The upper arm of a toy robot consists of two shells that meet in the plane of the elbow's axis. This is the front one for the right arm. The datum is the pivot at the shoulder, whose axis runs front to back.

The pivot has a disc, 16.4 mm across, with its face 2.2 mm ahead of the datum and a 12 mm collar 1.2 mm high on it. An 8 mm axle goes on forward from there. The arm spreads by hand on this disc, and a rubber ring behind it supplies the pressure. The shield's fork passes 16.8 mm ahead.

The elbow's axis is 11 mm ahead, 34 mm below, with its middle 6 mm outboard. The forearm's link is 10 mm wide, on a 5.4 mm axle that reaches 10 mm to each side. A 5 x 2 mm O-ring beside each face of the link gives friction. The elbow bends 60 degrees and then meets a stop, which takes 0.2 N m.

Two 2.6 x 8 mm tapping screws come through the back shell from behind, one 4 mm outboard and 22 mm below the datum, the other 13 mm outboard and 4.5 mm below. The back shell's bosses end 6 mm behind the seam. 100,000 a year.

Because the seam lies on the elbow's axis, each shell holds half of every elbow bearing. Link, axle and rings are laid in from the front, and this shell closes over them. Each O-ring sits in a half groove of 8.4 mm diameter. Round a 5.4 mm axle that leaves 1.5 mm for the 2 mm cord, a squeeze of a quarter. Beyond it the axle runs in a 5.5 mm bore.

The link moves in a slot of 10.4 mm, and the slot's upper end is the stop at 60 degrees.

This shell is only 5.5 mm deep, but the shoulder's disc lies far behind the seam. So a round boss, 16.4 mm outside and 12.5 inside, reaches back 8.8 mm and bears on it. The spread joint rubs there. Two screw posts also reach 6 mm past the seam.

Round the pivot, the outer face stays 0.3 mm behind the shield's fork. Dark ABS with 1.5 mm walls is stiff enough to keep the rings squeezed.

The model, in CadQuery:

```python
"""Right upper arm front."""

import math
import cadquery as cq

WALL = 1.5
DRAFT = 1.0  # degrees
ELBOW_X, ELBOW_Y, ELBOW_Z = 6, -11, -34  # from the shoulder's pivot
ARM_HALF = 16.5
UPPER_ARM = [(-6.5, ELBOW_Z - 5.2), (19, ELBOW_Z - 5.2), (19.5, -25), (24, -22, 2), (24, -7, 4), (11, 10, 6), (-10, 10, 9.5), (-10, -18, 1), (-6.5, -20)]
ARMOUR_RIM = [(11.5, 1), (13.7, 1), (20.6, -19.6), (23.3, -19.6), (23.3, -21.6), (19, -22.6)]
ARM_GROOVE, ARM_DIMPLE = -31.5, (15.2, -25.5)
PILOT_D, POST_D, SPIGOT_D = 2.1, 5.4, 4.2
BOSS_DRAFT = 0.7
LEAST_DRAFT = 0.55
UPPER_ARM_SCREWS = [(4, -22, -6), (13, -4.5, -6)]
AXLE_D = 8
PADDLE = (8.2, 6.5, 2.2)
SPREAD_RING = (12, 2)
ELBOW_AXLE, ELBOW_SEAT, GLAND = 5.4, 8.4, 2.6  # the ring is squeezed by a quarter, in a gland of this width
ELBOW_LINK_HALF = 5
ELBOW_RIB = (5.3, 9.2)

DEEP = ARM_HALF + ELBOW_Y  # from the parting plane to the front of the arm


def slope(degrees):
    return math.tan(math.radians(degrees))


def oblong(u0, u1, v0, v1, radius=0):
    return [(u0, v0, radius), (u1, v0, radius), (u1, v1, radius), (u0, v1, radius)]


def centred(spot, width, height, radius=0):
    return oblong(spot[0] - width / 2, spot[0] + width / 2, spot[1] - height / 2, spot[1] + height / 2, radius)


def inset(outline, by):
    """The outline moved inward all round; corner radii follow."""
    corners = [cq.Vector(*p[:2]) for p in outline]
    sense = math.copysign(1, sum(a.cross(b).z for a, b in zip(corners, corners[1:] + corners[:1])))
    moved = []
    for i, here in enumerate(corners):
        come, go = (here - corners[i - 1]).normalized(), (corners[(i + 1) % len(corners)] - here).normalized()
        there = here + cq.Vector(-come.y - go.y, come.x + go.x) * (sense * by / (1 + come.dot(go)))
        radius = outline[i][2] if len(outline[i]) > 2 else 0
        moved.append((there.x, there.y, max(radius - by * math.copysign(1, sense * come.cross(go).z), 0.15) if radius > 0 else radius))
    return moved


def contour(plane, outline):
    """A closed wire on a workplane, through corners (u, v) or (u, v, radius)."""
    corners = [cq.Vector(*p[:2]) for p in outline]
    for i, here in enumerate(corners):
        radius = outline[i][2] if len(outline[i]) > 2 else 0
        back, on = (corners[i - 1] - here).normalized(), (corners[(i + 1) % len(corners)] - here).normalized()
        half = back.getAngle(on) / 2
        a, b = here + back * (radius / math.tan(half)), here + on * (radius / math.tan(half))
        plane = plane.lineTo(a.x, a.y) if i else plane.moveTo(a.x, a.y)
        if radius:
            middle = here + (back + on).normalized() * (radius / math.sin(half) - radius)
            plane = plane.threePointArc((middle.x, middle.y), (b.x, b.y))
    return plane.close()


def front(w):
    """The workplane this far out of the parting plane, along the pull; its axes are x and z."""
    return cq.Workplane("XZ", origin=(0, ELBOW_Y - w, 0))


def pad(outline, w0, w1, draft=DRAFT, true_at=None):
    """A prism that narrows along the pull (widens, if draft is negative); the outline holds at w0, or at true_at."""
    level = w0 if true_at is None else true_at
    wires = [contour(front(w), inset(outline, (w - level) * slope(draft))).val() for w in (w0, w1)]
    return cq.Workplane(obj=cq.Solid.makeLoft(wires, True))


def peg(spot, diameter, w0, w1, draft=0):
    """A round pin or hole, of this diameter at w0."""
    base, pull = cq.Vector(spot[0], ELBOW_Y - w0, spot[1]), cq.Vector(0, -1, 0)
    if draft:
        far = diameter / 2 - (w1 - w0) * slope(draft)
        return cq.Workplane(obj=cq.Solid.makeCone(diameter / 2, far, w1 - w0, base, pull))
    return cq.Workplane(obj=cq.Solid.makeCylinder(diameter / 2, w1 - w0, base, pull))


def reach_of(solid, spot):
    """How far the solid reaches along the pull at that spot."""
    line = cq.Edge.makeLine(cq.Vector(spot[0], ELBOW_Y, spot[1]), cq.Vector(spot[0], ELBOW_Y - 50, spot[1]))
    return ELBOW_Y - min(vertex.Y for vertex in solid.val().intersect(line).Vertices())


def upper_arm_skin(wall=0):
    block = pad(inset(UPPER_ARM, wall), -1 if wall else 0, DEEP - wall, 0.7, 0)
    plan = [(-15, ELBOW_Y + 3), (30, ELBOW_Y + 3), (30, ELBOW_Y - 1), (11, -ARM_HALF - 0.5), (-15, -ARM_HALF - 2)]
    block = block.intersect(contour(cq.Workplane("XY", origin=(0, 0, -50)), inset(plan, wall)).extrude(70))
    low = ELBOW_Z - 5.3
    profile = [(0, low), (-ARM_HALF - 0.2, low + 0.1, 5), (-ARM_HALF - 0.2, 20), (0, 20)]
    return block.intersect(contour(cq.Workplane("YZ", origin=(-20, 0, 0)), inset(profile, wall)).extrude(50))


def make_left_upper_arm_front():
    skin, room = upper_arm_skin(), upper_arm_skin(WALL)
    boss = PADDLE[2] + 0.02 + ELBOW_Y

    part = skin.union(skin.translate((0, -0.8, 0)).intersect(pad(ARMOUR_RIM, 1.5, DEEP)))
    part = part.cut(pad(oblong(12, 22, ARM_GROOVE, ARM_GROOVE + 1.1), -1, DEEP + 1, -DRAFT, 0).cut(upper_arm_skin(0.45)))
    part = part.cut(pad(oblong(-1, 7, -25.6, -16), DEEP - 0.5, DEEP + 3, -10))  # recess round the tab
    part = part.union(pad([(-8.5, -16.5), (12.5, -16.5), (9, -10), (-5, -10)], DEEP - 1.4, DEEP + 0.8, 20, DEEP - 1))
    part = part.union(pad(centred((3, -19.6), 4.2, 9, 0.8), DEEP - 1, DEEP + 1.8, 10))
    for v in (-28, -31):
        part = part.cut(pad(centred((3, v), 11, 1.2, 0.5), DEEP - 0.5, DEEP + 3, -10))
    dimple = peg(ARM_DIMPLE, 5.4, 1, DEEP + 3, -5).cut(upper_arm_skin(0.55))
    part = part.cut(dimple.cut(pad(centred(ARM_DIMPLE, 1, 3.4), 1, DEEP - 1, 5)))

    # the room inside, less the elbow's ribs and the screw posts
    hollow = room
    for hand in (1, -1):
        rib = centred((ELBOW_X + hand * sum(ELBOW_RIB) / 2, ELBOW_Z), ELBOW_RIB[1] - ELBOW_RIB[0], 11.4)
        hollow = hollow.cut(pad(rib, -3, 70, -BOSS_DRAFT, 0))
    for u, v, start in UPPER_ARM_SCREWS:
        hollow = hollow.cut(peg((u, v), POST_D, start, 70, -BOSS_DRAFT))
    part = part.cut(hollow)
    for u, v, start in UPPER_ARM_SCREWS:
        part = part.union(peg((u, v), POST_D, start, 0, -BOSS_DRAFT))
        part = part.union(peg((u, v), SPIGOT_D, start - 0.9, start))
    for u, v, start in UPPER_ARM_SCREWS:
        # the cored hole that a tapping screw cuts its thread in
        part = part.cut(peg((u, v), PILOT_D, start - 1, reach_of(room, (u, v)) - 0.3, LEAST_DRAFT))

    part = part.union(peg((0, 0), 16.4, boss, 0, -DRAFT)).union(peg((0, 0), 17.8, 0, DEEP - WALL + 0.3, -DRAFT))
    part = part.cut(peg((0, 0), SPREAD_RING[0] + 0.5, boss, DEEP - WALL, DRAFT))
    link = oblong(ELBOW_X - ELBOW_LINK_HALF - 0.2, ELBOW_X + ELBOW_LINK_HALF + 0.2, ELBOW_Z - 8, ELBOW_Z)
    part = part.cut(pad(link, -1, 10, LEAST_DRAFT, 4))  # its top stops the elbow when it is bent
    part = part.cut(peg((0, 0), AXLE_D + 0.1, DEEP - 3, DEEP + 3))
    # each rib is a ring's gland, and beyond it the axle's bearing
    for reach, bore in ((ELBOW_RIB[1] + 0.5, ELBOW_AXLE + 0.1), (ELBOW_LINK_HALF + GLAND, ELBOW_SEAT)):
        part = part.cut(cq.Workplane("YZ", origin=(ELBOW_X, ELBOW_Y, ELBOW_Z)).circle(bore / 2).extrude(reach, both=True))
    return part


result = make_left_upper_arm_front().mirror("YZ")
```
